Small pegs are wanted on a robot's control box. Two on its back let the 12 kg box hang on a wall; two on its door carry the hand control, about 2 kg. One design should serve all four places, so 4,000 are needed a year.

Each sits in a 5.5 mm hole in 1.5 mm steel sheet. Inside there is room for an M5 nut, 4.7 mm high, and at most 12 mm of depth from the sheet's outer face. Outside, brackets up to 10 mm thick drop over the peg by a keyhole, 20 mm wide at the entry and 11 mm in the slot.

The worst load is half the box with the hand control on its door, 69 N, acting up to 12 mm from the sheet. The pegs are handled often and must not rust or scratch the brackets.

Every surface is round, so the peg comes off a bar lathe complete. Stainless 303 cuts freely and needs no plating that brackets would rub off.

The 10 mm neck enters the 11 mm slot and is 12 mm long, which leaves 2 mm of play over the thickest bracket. An 18 mm head, 4 mm thick, passes the 20 mm entry but not the slot. Its outer edge has a 1 mm chamfer for the hands. Its inner edge has one of 0.5 mm, as a sharp edge would scratch the brackets that slide behind it.

The neck's end is also the shoulder that bears on the sheet. Behind it a 5 mm shank, 9 mm long, passes sheet and nut (6.2 mm) and stays within the 12 mm.

If the thread alone took the bending, 69 N × 12 mm on its 4.0 mm core would give 132 MPa, which 303 bears. Tightened, the shoulder takes part of that.

The model, in CadQuery:

```python
"""Hanging stud."""

import cadquery as cq

LEAD_IN = 0.5
STUD_HEAD_D, STUD_NECK, STUD_SHANK = 18, 12, 9

stud = (
    cq.Workplane("XZ")
    .polyline([
        (0, -STUD_SHANK),
        (2.5 - LEAD_IN, -STUD_SHANK),
        (2.5, -STUD_SHANK + LEAD_IN),
        (2.5, 0),
        (5, 0),
        (5, STUD_NECK),
        (STUD_HEAD_D / 2 - LEAD_IN, STUD_NECK),
        (STUD_HEAD_D / 2, STUD_NECK + LEAD_IN),
        (STUD_HEAD_D / 2, STUD_NECK + 4 - 1),
        (STUD_HEAD_D / 2 - 1, STUD_NECK + 4),
        (0, STUD_NECK + 4),
    ])
    .close()
    .revolve(360, (0, 0, 0), (0, 1, 0))
)

result = stud
```
